Four of these carry a 90 kg machine with 5 kg of goods; that makes 1,200 a year. Datum: floor under the leg's middle, x outward, y along the machine, z up.

- Top: meets the bed's underside at z = 504. A plate 47.4 × 103.4 × 6 mm is welded in flush with the top and bolted to the bed.
- Foot: a like plate at z = 112 to 118 holds a castor from below. The castor's fork is 47 wide (x) and 96 long (y), its wheel 100 × 42. The leg must keep the fork from turning and hide the wheel's upper part.
- Inner side: a crossmember 108 wide arrives at x = -26, its top at z = 206. A tongue 79.4 wide and 2 thick runs on from it to x = 23.7.

Worst loads are 470 N down, with the machine on two diagonal wheels, and 8 N m sideways at the crossmember. Someone must be able to reach the castor's nut.

The castor sets the section, not the load. A lipped channel 52 × 108 mm outside, in 2 mm sheet, leaves 48 × 104 mm inside. The 47 mm fork fits with 0.5 mm a side and can't turn.

The channel opens inward between two 14 mm lips. That 80 mm gap admits the crossmember's tongue and a spanner for the castor's nut. The lips stiffen the open edges and give the crossmember a face to weld to.

The leg is 442 mm long, from z = 62 to 504, so it covers the upper 38 mm of the wheel.

Stresses are small: 470 N on about 454 mm² is 1 MPa, and 8 N m on some 5 cm³ adds about 2 MPa.

I choose S235, laser-cut and folded with the lips first, then welded into its frame and powder coated.

The part in CadQuery (millimetres):

```python
"""Leg. Its lower end lies on z = 0 here, which is 62 above the floor."""

import cadquery as cq

FRAME = 2
DECK = 710
BED_H = 206
LEG_W, LEG_D, LEG_LIP, LEG_FOOT = 52, 108, 14, 62
LEG_H = DECK - BED_H - LEG_FOOT

# a lipped channel, open toward the other leg
inside = (
    cq.Workplane("XY")
    .rect(LEG_W - 2 * FRAME, LEG_D - 2 * FRAME)
    .extrude(LEG_H)
    .edges("|Z")
    .fillet(FRAME)
)
leg = (
    cq.Workplane("XY")
    .rect(LEG_W, LEG_D)
    .extrude(LEG_H)
    .edges("|Z")
    .fillet(2 * FRAME)
    .cut(inside)
)
opening = (
    cq.Workplane("XY")
    .center(-LEG_W / 2, 0)
    .rect(LEG_W, LEG_D - 2 * LEG_LIP)
    .extrude(LEG_H)
)

result = leg.cut(opening)
```
